An encoder sits on the rear end of a servo motor and needs a removable lid. Measure from the motor's flat rear face, on the shaft's axis.

- The rear face has a recess 92 mm across and 7 mm deep, and four M4 threads 53 mm from the axis, on the diagonals.
- The encoder is 50 mm across. A screw head on its axis turns at 3,000 rpm and reaches 18.5 mm behind the face.
- Its 4 mm cable bends down into the motor 38.5 mm from the axis, through a rubber grommet whose flange is 13 mm across and stands 1.2 mm above the recess's floor.
- Connectors overhang the space from 75.7 mm above the axis.
- The joint must keep out dust and water jets.
- The motor's end can reach about 100 °C, and the lid may be knocked by tools.
- A fitter must be able to take it off with a hex key.
- Quantity: 5,000 a year.

Heat and knocks point to metal, and a die casting in A380 needs only its spigot and joint face turned and four holes drilled.

The inside is about 84 mm across, which clears the outer side of the cable at 40.5 mm radius by more than 1 mm. The roof is 2.5 mm thick and its inner face lies 19.5 mm from the joint, 1 mm beyond the turning screw head. The side wall is about 3 mm and leans for draft.

A spigot 91.9 mm across centres the cover in the recess. It is 5.5 mm long and so stops 1.5 mm short of the recess's floor and 0.3 mm short of the grommet, which reaches under it, and the flange always seats first. Its groove leaves 1.6 mm for a 2 mm O-ring, which seals on the bore whatever the screws' torque.

The 4 mm flange is round, 100 mm across, and grows ears only at the four screws.

The part in build123d (millimetres):

```python
"""Encoder cover."""

import math
from functools import cache
from build123d import *

FRAME = 142
STOCK = 0.6                      # left on the die castings for machining
LEAD = 0.5                       # lead-in chamfers
PLAY = 0.1                       # off the diameter of a spigot
GROOVE_DEPTH = 1.6
GROOVE_W = 2.7
GROOVE_AT = 1.5
RECESS_D = 92
COVER_SCREW_R = 53
COVER_D, COVER_H, COVER_WALL, COVER_BORE = 90, 22, 2.5, 84
COVER_FLANGE_D, COVER_FLANGE_T, COVER_SPIGOT_L, COVER_EAR_R = 100, 4, 5.5, 5.5
CLEARANCE = {3: 3.4, 4: 4.5, 5: 5.5, 6: 6.6}    # ISO 273


def polar(r, angle):
    return r * math.cos(math.radians(angle)), r * math.sin(math.radians(angle))


def anticlockwise(corners):
    return corners if sum(a[0] * b[1] - b[0] * a[1] for a, b in zip(corners, corners[1:] + corners[:1])) > 0 else corners[::-1]


def shape(corners, plane=Plane.XY):
    """A sketch through corners (x, y) or (x, y, radius)."""
    corners = anticlockwise(corners)
    with BuildSketch(plane) as sketch:
        Polygon(*[p[:2] for p in corners], align=None)
        for radius in sorted({p[2] for p in corners if len(p) > 2}):
            spots = [p[:2] for p in corners if p[2:] == (radius,)]
            fillet([v for v in sketch.vertices() if any(math.dist((v.X, v.Y), p) < 1e-4 for p in spots)], radius)
    return sketch.sketch


def half_section(corners):
    """A sketch through corners (r, z[, radius]), to be revolved about Z."""
    return shape(corners, Plane.XZ)


def spigot(d, z, length, way):
    """Corners of a spigot with an O-ring groove and a lead-in, from its root at z."""
    r, floor = (d - PLAY) / 2, d / 2 - GROOVE_DEPTH
    along = [(r, 0), (r, GROOVE_AT), (floor, GROOVE_AT), (floor, GROOVE_AT + GROOVE_W), (r, GROOVE_AT + GROOVE_W),
             (r, length - LEAD), (r - LEAD, length)]
    return [(x, z + way * t) for x, t in along]


COVER_SCREWS = [polar(COVER_SCREW_R, a) for a in range(45, 360, 90)]
OUTSIDE = FRAME                  # a radius beyond every corner


@cache
def cover_casting():
    """The encoder cover as it leaves the die, which parts at its joint face"""
    end, roof = -COVER_SPIGOT_L - STOCK, COVER_H - COVER_WALL
    with BuildPart() as part:
        with BuildSketch(Plane.XY.offset(-STOCK)):
            Circle(COVER_FLANGE_D / 2)
            with PolarLocations(COVER_SCREW_R - COVER_EAR_R, 4, 45):
                SlotCenterToCenter(2 * COVER_EAR_R, 2 * COVER_EAR_R)
        extrude(amount=COVER_FLANGE_T + STOCK, taper=2)
        revolve(half_section([(0, end), (RECESS_D / 2 + STOCK - 0.2, end), (RECESS_D / 2 + STOCK, 0),
                              (COVER_D / 2 + 1, COVER_FLANGE_T), (COVER_D / 2, COVER_FLANGE_T + 1),
                              (COVER_D / 2 - 1.2, COVER_H, 4), (0, COVER_H)]), Axis.Z)
        revolve(half_section([(0, end), (COVER_BORE / 2 + 0.3, end), (COVER_BORE / 2 - 0.8, roof, 1.5), (0, roof)]),
                Axis.Z, mode=Mode.SUBTRACT)
    return part.part


COVER_SPIGOT = spigot(RECESS_D, 0, COVER_SPIGOT_L, -1)

with BuildPart() as part:
    add(cover_casting())
    revolve(half_section([(OUTSIDE, 0), *COVER_SPIGOT, (0, -COVER_SPIGOT_L), (0, -20), (OUTSIDE, -20)]), Axis.Z, mode=Mode.SUBTRACT)
    with Locations(*COVER_SCREWS):
        Hole(CLEARANCE[4] / 2)

result = part.part
```
